- Holds the roller that supports the lower run of a robot's rubber track, and also ties the module's two side plates together.
- Datum: the middle plane between the plates, whose inside faces are 17 mm to each side. Each has a seat of 8.1 mm, 1 mm deep.
- Roller bearings: 8 x 16 x 5 mm, from 10 to 15 mm on each side; inner rings 10.6 mm across outside. Loose spacers, 1.9 mm long, stand in the 2 mm between each bearing and its plate.
- M4 x 10 screws come through the plates on the axis. One has a countersunk head that stands 0.44 mm into its seat, 4.9 mm across there.
- Load: 300 N on the roller. The axle doesn't turn.
- Damp, gritty surroundings; 600 needed yearly.

Bearings and plates both want the same 8 mm end, so one ground diameter of 7.99 mm serves as journal and as locating end. The axle is 36 mm long and stands 1 mm in each plate.

Between the bearings it grows to a 10.4 mm collar, just smaller than their inner rings. The collar ends 9.9 mm from the middle, 0.1 mm short of the inner rings, and each spacer is 0.1 mm shorter than its room. That leaves the rings 0.1 mm of float each way, so tightening the frame can't squeeze the bearings.

Stainless 303 is turned and tapped at both ends, then both journals are ground in one plunge. A grinding wheel can't leave a square corner against the collar, so each journal has a turned relief 1 mm wide and 0.2 mm deep, right beside the collar, for the wheel's edge to run out in. That leaves about 4 mm of ground journal under each 5 mm inner ring. Each bearing carries 150 N about 5 mm from its plate seat: 750 N mm, or 16 MPa in the tapped section and 19 MPa at the reliefs.

The M4 threads are 10 mm deep. Their mouths are opened to 5.8 mm, so that the countersunk head clamps the plate and stays 0.33 mm off the axle. About 0.8 mm of flat ring remains at each end to bear on the plate.

The model, in OpenSCAD:

```openscad
// Roller axle.

$fn = 96;

M4 = 4;
M4_TAP_DRILL = 3.3;
SLIP = 0.01;  // off the bearings' bore, for journals to g6
EDGE = 0.3;
BORE = 8;
SMALL_W = 5;
SMALL_COLLAR = 10.4;
ROLLER_W = 30;
FLOAT = 0.1;  // of the roller's inner rings along their axle, each way
ROLLER_SHOULDER_AT = ROLLER_W / 2 - SMALL_W - FLOAT;
RELIEF_W = 1;  // beside the collar, for the grinding wheel's edge
RELIEF_DEPTH = 0.2;
GAP = 34;
POST_THREAD = 10;
POST_DRILLED = 13;
POST_MOUTH = 5.8;
SEAT_DEPTH = 1;
POST_L = GAP + 2 * SEAT_DEPTH;
eps = 0.01;

module both_ends() {
    children();
    mirror([0, 0, 1]) children();
}

module post(d) {
    r = d / 2;
    h = POST_L / 2;
    rotate_extrude()
        polygon([
            [0, -h], [r - EDGE, -h], [r, -h + EDGE],
            [r, h - EDGE], [r - EDGE, h], [0, h]
        ]);
}

module tapped_hole() {
    translate([0, 0, POST_L / 2]) {
        translate([0, 0, -POST_THREAD])
            cylinder(d = M4, h = POST_THREAD + eps);
        translate([0, 0, -POST_DRILLED])
            cylinder(d = M4_TAP_DRILL, h = POST_DRILLED + eps);
        // 90 degree countersink
        translate([0, 0, -POST_MOUTH / 2])
            cylinder(r1 = 0, r2 = POST_MOUTH / 2 + eps, h = POST_MOUTH / 2 + eps);
    }
}

module relief() {
    translate([0, 0, ROLLER_SHOULDER_AT - eps])
        difference() {
            cylinder(d = SMALL_COLLAR, h = RELIEF_W + eps);
            translate([0, 0, -eps])
                cylinder(r = (BORE - SLIP) / 2 - RELIEF_DEPTH, h = RELIEF_W + 3 * eps);
        }
}

module axle() {
    difference() {
        union() {
            difference() {
                post(BORE - SLIP);
                both_ends() relief();
            }
            cylinder(d = SMALL_COLLAR, h = 2 * ROLLER_SHOULDER_AT, center = true);
        }
        both_ends() tapped_hole();
    }
}

axle();
```
